A vacuum pump has to show its type, ratings and serial number on its front for as long as it is in use. Design the plate that carries them.
- Pump body: a bare aluminium cylinder, 138 mm in diameter. The free band is 45 mm high and runs 38° to each side of the plate's centre; connectors stand beyond.
- Fixing points: two 2 mm holes in the body, 24 mm above the band's lower edge and 29° to each side of the centre, for drive pins with 3.5 mm heads.
- At least 15 cm² for text.
- The edges must lie close to the body, where hands and cleaning cloths pass.
- Room air, splashes of water and oil, and a body that can reach 80 °C.
- 600 plates a year, each with its own serial number.

The plate needs 15 cm² of text area and must hug a 138 mm cylinder. It is laser-cut from 0.5 mm 5052-H32 sheet, which needs no press tool at 600 a year, then rolled to a 69 mm inside radius. Rolled to shape, it lies flat against the body, and its corners do not spring up between the pins. Square corners in such thin sheet would still scratch a hand or catch a cloth, so all four are rounded to a 2 mm radius in the laser's cutting path. All edges are deburred before rolling. 

The plate covers 64° of arc, which is 69.25 × 1.117 = 77 mm, and is 22 mm high. That gives 17 cm² and stays 6° clear of the free band's ends.

The holes are 29° either side of the centre and 2.3 mm across. The 0.3 mm of play on each pin takes up small errors between plate and body, and the 3.5 mm heads still cover the holes. Between each hole and the plate's end 2.5 mm of metal remains.

A blank plate would not show the type, ratings or serial number. They are laser-engraved about 0.1 mm deep in the outer face while the sheet is still flat, with a new serial number for each plate. The program leaves the lettering out, because it differs from plate to plate. Engraving that deep does not wipe off with water or oil.

CAD program (build123d, mm):

```python
"""Nameplate, as it sits on the pump. The origin is on the body's axis, level with the pin holes:
24 mm above the free band's lower edge. z points up, and the plate's centre faces -y."""

from build123d import *

OD = 138
PLATE_ARC = 64
PLATE_H = 22
PLATE_T = 0.5  # type, ratings and serial number are laser-engraved 0.1 deep in the outer face, before rolling
CORNER_R = 2  # hands and cloths pass here; all edges are deburred
RIVET_ANGLE = 29
RIVET_CLEAR = 2.3
CUT = Mode.SUBTRACT


def port(angle, r, z):
    """A place on the pump's side: z points outward, y up."""
    return Rot(0, 0, angle) * Pos(0, -r, z) * Rot(90, 0, 0)


def wall(inner, outer, low, high, mode=Mode.ADD):
    """A rectangle of a half section, between two diameters and two heights."""
    with Locations(((inner + outer) / 4, (low + high) / 2)):
        Rectangle((outer - inner) / 2, high - low, mode=mode)


def disc(d, low, high, mode=Mode.ADD):
    with Locations((0, 0, (low + high) / 2)):
        Cylinder(d / 2, high - low, mode=mode)


with BuildPart() as plate:
    with BuildSketch(Plane.XZ.rotated((0, 0, -90 - PLATE_ARC / 2))):
        wall(OD, OD + 2 * PLATE_T, -PLATE_H / 2, PLATE_H / 2)
    revolve(axis=Axis.Z, revolution_arc=PLATE_ARC)
    fillet(plate.edges().group_by(SortBy.LENGTH)[0], CORNER_R)  # the shortest edges run through the sheet at its corners
    with Locations(*[port(a, 0, 0) for a in (-RIVET_ANGLE, RIVET_ANGLE)]):
        disc(RIVET_CLEAR, 0, OD, CUT)

result = plate.part
```
